Operators work a tow tug from a sloping panel at its front. Datum: centre line (x), front corner line (y), floor (z).

The console's side walls are at x ±522. Its front walls sweep 20° from the corners in to x ±200, where the panel's edge is at z 636, y −118. A recess for the tiller cuts in from x ±196, y −114 to x ±58, y 55, and straight across. At the back a lid closes at y 150, z 822. Its two hinges, centred on x ±484, lie on an upright face; their M3 screws sit 7.5 mm below the seam, 34 mm apart.

To fit: an emergency stop with a 60 mm legend near each side, and a key switch, start and reset button, all for 22 mm holes to IEC 60947-5-1; a display 134 × 112 mm, cutout 96 × 84 mm, with two M4 studs 112 mm apart. Rain may fall on it. 60 a year.

A straight panel from front edge to lid seam would rise at 35° and leave no upright face for the hinges. So the sheet slopes at 30° and then turns up in a 30 mm riser, which takes the hinge screws in clinch nuts. That is one bend in 1.9 mm DC01, laser-cut with all its openings and welded to the walls below.

The front edges follow the swept walls, and the middle is cut out along the tiller's recess.

The stops sit far out at x ±473, with 19 mm between legend and edge, so that they can be hit from beside the tug. Key and start are one above the other at x 240, with the display beside them at x 332. Reset is on the left, where it is not pressed by mistake for start.

Button holes are 22.3 mm, as the standard asks.

The model, in FreeCAD:

```python
"""Console slope."""

import math

import FreeCAD as App
import Part
from FreeCAD import Vector

SIDES = (-1, 1)


def sin(degrees):
    return math.sin(math.radians(degrees))


def cos(degrees):
    return math.cos(math.radians(degrees))


def tan(degrees):
    return math.tan(math.radians(degrees))


SHEET, SHEET_R = 1.9, 2.5  # covers, and their inside bend radius
CLEAR = {3: 3.4, 4: 4.5, 5: 5.5, 6: 6.6, 8: 9, 10: 11, 12: 13.5, 16: 17.5}
CLINCH = {3: (4.2, 6.3, 1.5), 5: (6.4, 8.7, 2), 6: (8.7, 11, 4)}  # hole, body diameter, body height
HALF = 520
SWEEP = 20  # of the V front
NOSE_HALF = 200


def vee(x, out=0.0):
    """The point of the V front at x, moved out square to the face."""
    return x + math.copysign(1, x) * out * sin(SWEEP), (abs(x) - HALF) * tan(SWEEP) - out * cos(SWEEP)


def corner(side, out=0.0):
    return side * (HALF + out), out * tan(SWEEP) - out / cos(SWEEP)


SLOPE, SLOPE_Z = 30, 704  # its height over the front corners
RISER_Y = 150
SEAM_Z = 822
SEAM_GAP = 2
RECESS = ((196, -114), (58, 55))  # the right half of the tiller's recess, in plan
BUTTON_HOLE = 22.3  # IEC 60947-5-1
DISPLAY_CUTOUT = (96, 84)
DISPLAY_STUDS = [App.Placement(Vector(s * 56, 0, 0), App.Rotation()) for s in SIDES]


def on_slope(x, y):
    return App.Placement(Vector(x, y, SLOPE_Z + y * tan(SLOPE)), App.Rotation(Vector(1, 0, 0), SLOPE))


STOPS = [on_slope(s * 473, 22) for s in SIDES]
START_BUTTON, KEY_SWITCH, RESET_BUTTON, DISPLAY = on_slope(240, 66), on_slope(240, 18), on_slope(-237, -12), on_slope(332, 30)
SAFETY_BUTTONS, PUSH_BUTTONS = [*STOPS, KEY_SWITCH], [START_BUTTON, RESET_BUTTON]
LID_HINGE = dict(leaf=2, holes=(7.5, 17))
RISER_HINGE_SCREWS = [
    App.Placement(
        Vector(s * 484 + j * LID_HINGE["holes"][1], RISER_Y - LID_HINGE["leaf"], SEAM_Z - LID_HINGE["holes"][0]),
        App.Rotation(Vector(1, 0, 0), 90),
    )
    for s in SIDES
    for j in SIDES
]


def holes(places, diameter, depth):
    drill = Part.makeCylinder(diameter / 2, depth, Vector(0, 0, -depth))
    return [drill.transformed(place.toMatrix()) for place in places]


def outline(*points):
    """A polygon; a point's third number rounds that corner."""
    tips = [Vector(point[0], point[1], 0) for point in points]
    starts, ends, arcs = [], [], []
    for k, (tip, point) in enumerate(zip(tips, points)):
        start = end = tip
        arc = None
        if len(point) > 2:
            radius = point[2]
            before = (tips[k - 1] - tip).normalize()
            after = (tips[(k + 1) % len(tips)] - tip).normalize()
            half = before.getAngle(after) / 2
            start = tip + before * (radius / math.tan(half))
            end = tip + after * (radius / math.tan(half))
            middle = tip + (before + after).normalize() * (radius / math.sin(half) - radius)
            arc = Part.Arc(start, middle, end).toShape()
        starts.append(start)
        ends.append(end)
        arcs.append(arc)
    edges = []
    for k, arc in enumerate(arcs):
        edges.append(Part.LineSegment(ends[k - 1], starts[k]).toShape())
        if arc:
            edges.append(arc)
    return Part.Face(Part.Wire(edges))


def symmetric(*points):
    """An outline from its right half."""
    return outline(*points, *((-x, *rest) for x, *rest in reversed(points) if x))


def rounded(width, length, radius):
    x, y = width / 2, length / 2
    return outline((-x, -y, radius), (x, -y, radius), (x, y, radius), (-x, y, radius))


def prism(face, start, end, place):
    """Extrudes a face between two heights over a plane."""
    solid = face.translated(Vector(0, 0, start)).extrude(Vector(0, 0, end - start))
    return solid.transformed(place.toMatrix())


edge = HALF + SHEET
plan = [(edge + 10, -300), (edge + 10, corner(1, SHEET)[1] + 10 * tan(SWEEP)), vee(NOSE_HALF, SHEET), RECESS[0], (*RECESS[1], SHEET_R)]

# The section of the bent sheet, with y and z as its axes
top = SEAM_Z - SEAM_GAP / 2
bend = SLOPE_Z + RISER_Y * tan(SLOPE)
low = SLOPE_Z - 140 * tan(SLOPE)
section = outline(
    (RISER_Y, top),
    (RISER_Y, bend, SHEET_R),
    (-140, low),
    (-140 + SHEET * sin(SLOPE), low - SHEET * cos(SLOPE)),
    (RISER_Y + SHEET, bend - SHEET * tan(45 - SLOPE / 2), SHEET_R + SHEET),
    (RISER_Y + SHEET, top),
)
slope = prism(section, -edge, edge, App.Placement(Vector(), App.Rotation(Vector(1, 1, 1), 120)))

front = symmetric(*((x, (y - SHEET * sin(SLOPE)) / cos(SLOPE), *radius) for x, y, *radius in plan))
slope = slope.cut(prism(front, -5, 5, on_slope(0, 0)))

cutters = holes(SAFETY_BUTTONS + PUSH_BUTTONS, BUTTON_HOLE, 5)
cutters.append(prism(rounded(*DISPLAY_CUTOUT, 5), -5, 0, DISPLAY))
cutters += holes([DISPLAY * stud for stud in DISPLAY_STUDS], CLEAR[4], 5)
cutters += holes(RISER_HINGE_SCREWS, CLINCH[3][0], 4)
slope = slope.cut(cutters)

result = slope.removeSplitter()
Part.show(result)
```
